A desktop CNC router needs the plate that holds up the rear end of its table and carries the lengthwise drive. Measured from the bench and mid-width: the 400 mm wide table has its underside at 93 mm, with a 3 mm deep rebate and four screw holes at 59 and 177 mm each side. Two 16 mm guide shafts pass through at 34 mm height, 187 mm each side, carrying up to 80 N each; their collars have three holes on a 26 mm circle. The gantry sets the shafts' spacing, which may be 0.4 mm out.

An M12 screw at 53 mm height turns in an 8 x 22 x 7 mm bearing and thrusts up to 430 N. Above and below the screw are its retainer's holes, at 16.5 mm, and the motor's two feet, 34 x 8.5 mm, centred at 26.75 mm. Two 3 mm wood screws go through the plate into each foot, 11 mm each side of mid-width and 26.5 mm above or below the M12 screw. Gantry sides pass over at 83 mm height, 204 to 216 mm out. Damp garages; 200 a year.

The plate has to place two shafts, a screw and a motor from one datum, so everything that locates is routed from the outer face of one 12 mm birch plywood blank. It is 96 mm high, which fills the table's rebate. Ears 444 mm wide surround the shafts with wood, and stop at 75 mm to pass under the gantry sides.

One shaft seat is a round 16.05 mm hole. The other is a slot 0.9 mm longer sideways, so that the second shaft follows the gantry's spacing and still lies at the right height.

The bearing is pressed into a 21.9 mm pocket, 6.8 mm deep, so it stands 0.2 mm proud and the retainer always clamps it. Behind it a 17 mm hole leaves a shoulder, which the bearing's outer ring touches only from about 19.2 to 21.4 mm. 430 N loads these 70 mm² to 6.1 MPa. Dry birch starts to dent across the grain at about 7 MPa, but at the 18% moisture of a damp garage at about 5 MPa, so this is the plate's weak spot, and as drawn it fails there. The pocket must become 7.8 mm deep, with a 16 x 22 x 1 mm steel shim ring under the bearing: the ring spreads the thrust over nearly the whole shoulder, about 145 mm², at 3 MPa, and the bearing still stands 0.2 mm proud. The motor's feet drop into housings 2 mm deep, with 3 mm corner reliefs because a router bit leaves round corners. Pilot holes 22 mm deep in the top edge take the table's screws.

The part in CadQuery (millimetres):

```python
"""Rear plate, lying flat: x runs across from mid-width, y up from the bench, and z from the inner face to the outer, routed one."""

import math
import cadquery as cq

PLY, THIN = 12, 9
HOUSING, SHALLOW = 3, 2  # depth of the table's rebate, and of the housings of the motor's feet
TONGUE_FIT = 0.1
WOOD_PRESS = 0.1
DOG_BONE, DOG_BONE_IN = 3, 1  # corner reliefs of stopped housings
BIG, SMALL = 3.5, 3  # wood screws
BIG_LENGTH = 30
WOOD_CLEAR = {BIG: 3.8, SMALL: 3.2}
PILOT = {BIG: 2.5, SMALL: 2.1}
PILOT_SPARE = 1
LEAD_IN = 0.5
TABLE_WIDTH = 400
TABLE_TOP = 105
END_HEIGHT = TABLE_TOP - PLY + HOUSING
EAR_SPAN, EAR_HEIGHT = 444, 75
EAR_FILLET = 3.5  # inside corners of the outlines keep the cutter's round
TABLE_SCREW_Y = [118 * (k - 1.5) for k in range(4)]
Y_SEAT = 16.05  # both Y shafts lie on the plywood
SIDE_FLOAT = 0.9  # the shaft at -x is the datum; the other sits in a slot so much longer than wide, and finds its place sideways
Y_SHAFT_Y, Y_SHAFT_Z, Y_SCREW_Z = 187, 34, 53
COLLAR_CIRCLE = 26
COLLAR_HOLES = [(COLLAR_CIRCLE / 2 * math.cos(math.radians(a)), COLLAR_CIRCLE / 2 * math.sin(math.radians(a))) for a in (30, 150, 270)]
BEARING = (8, 22, 7)  # 608
BEARING_FREE = 17
BEARING_PROUD = 0.2  # the locating bearing stands out of its pocket, so that the retainer always clamps it
BEARING_POCKET = BEARING[2] - BEARING_PROUD
RETAINER_HOLES = [(0, -16.5), (0, 16.5)]
MOUNT_SIZE, SPACER_WIDTH, SPACER_TONGUE = 62, 34, 8.5
SPACER_Y = [s * (MOUNT_SIZE - THIN) / 2 for s in (-1, 1)]
SPACER_SCREW_X = [-11, 11]
SPACER_SCREWS = [(x, y) for y in SPACER_Y for x in SPACER_SCREW_X]


def pilot_depth(length, passed):
    return length - passed + PILOT_SPARE


def shifted(points, centre):
    return [(centre[0] + x, centre[1] + y) for x, y in points]


def outer_face(plate, centre=(0, 0)):
    """A workplane on the outer face, with its origin at the centre."""
    return plate.faces(">Z").workplane(origin=(*centre, PLY))


def lead_in(plate, centre, d):
    """Break the outer rim of a seat, for what is pushed or pressed into it."""
    x, y = centre
    rim = cq.selectors.BoxSelector((x - d, y - d, PLY - 0.1), (x + d, y + d, PLY + 0.1))
    return plate.edges(rim).chamfer(LEAD_IN)


def drive_seat(plate, centre):
    """Pocket of the locating bearing, pilots of its retainer, and housings and screw holes of the motor's feet (spacers)."""
    pocket = BEARING[1] - WOOD_PRESS
    plate = outer_face(plate, centre).cboreHole(BEARING_FREE, pocket, BEARING_POCKET)
    plate = lead_in(plate, centre, pocket)
    plate = outer_face(plate, centre).pushPoints(RETAINER_HOLES).hole(PILOT[SMALL])

    length, width = SPACER_WIDTH + TONGUE_FIT, SPACER_TONGUE + TONGUE_FIT
    housings = [(0, s * (MOUNT_SIZE - SPACER_TONGUE) / 2) for s in (-1, 1)]
    corners = [(sx * (length / 2 - DOG_BONE_IN), sy * (width / 2 - DOG_BONE_IN)) for sx in (-1, 1) for sy in (-1, 1)]
    dog_bones = [p for housing in housings for p in shifted(corners, housing)]
    plate = outer_face(plate, centre).pushPoints(housings).rect(length, width).cutBlind(-SHALLOW)
    plate = outer_face(plate, centre).pushPoints(dog_bones).hole(DOG_BONE, SHALLOW)

    # countersunk on the underside
    return (
        plate.faces("<Z")
        .workplane(origin=(*centre, 0))
        .pushPoints(SPACER_SCREWS)
        .cskHole(WOOD_CLEAR[SMALL], 2 * SMALL, 90)
    )


END_SHAFTS = [(s * Y_SHAFT_Y, Y_SHAFT_Z) for s in (-1, 1)]
END_COLLAR_PILOTS = [p for shaft in END_SHAFTS for p in shifted(COLLAR_HOLES, shaft)]
END_SCREW = (0, Y_SCREW_Z)
END_PILOTS = [(y, 0) for y in TABLE_SCREW_Y]
FRAME_PILOT_DEPTH = pilot_depth(BIG_LENGTH, PLY - HOUSING)


def end_blank():
    plate = (
        cq.Workplane("XY")
        .box(TABLE_WIDTH, END_HEIGHT, PLY, centered=(True, False, False))
        .union(cq.Workplane("XY").box(EAR_SPAN, EAR_HEIGHT, PLY, centered=(True, False, False)))
    )
    plate = (
        plate.edges("|Z")
        .filter(lambda e: abs(abs(e.Center().x) - TABLE_WIDTH / 2) < 1e-4 and e.Center().y < END_HEIGHT - 1)
        .fillet(EAR_FILLET)
    )
    plate = outer_face(plate, END_SHAFTS[0]).hole(Y_SEAT)
    plate = lead_in(plate, END_SHAFTS[0], Y_SEAT)
    plate = outer_face(plate, END_SHAFTS[1]).slot2D(SIDE_FLOAT + Y_SEAT, Y_SEAT).cutThruAll()
    plate = lead_in(plate, END_SHAFTS[1], Y_SEAT)
    plate = outer_face(plate).pushPoints(END_COLLAR_PILOTS).hole(PILOT[SMALL])
    return (
        plate.faces(">Y")
        .workplane(origin=(0, END_HEIGHT, PLY / 2))
        .pushPoints(END_PILOTS)
        .hole(PILOT[BIG], FRAME_PILOT_DEPTH)
    )


result = drive_seat(end_blank(), END_SCREW)
```
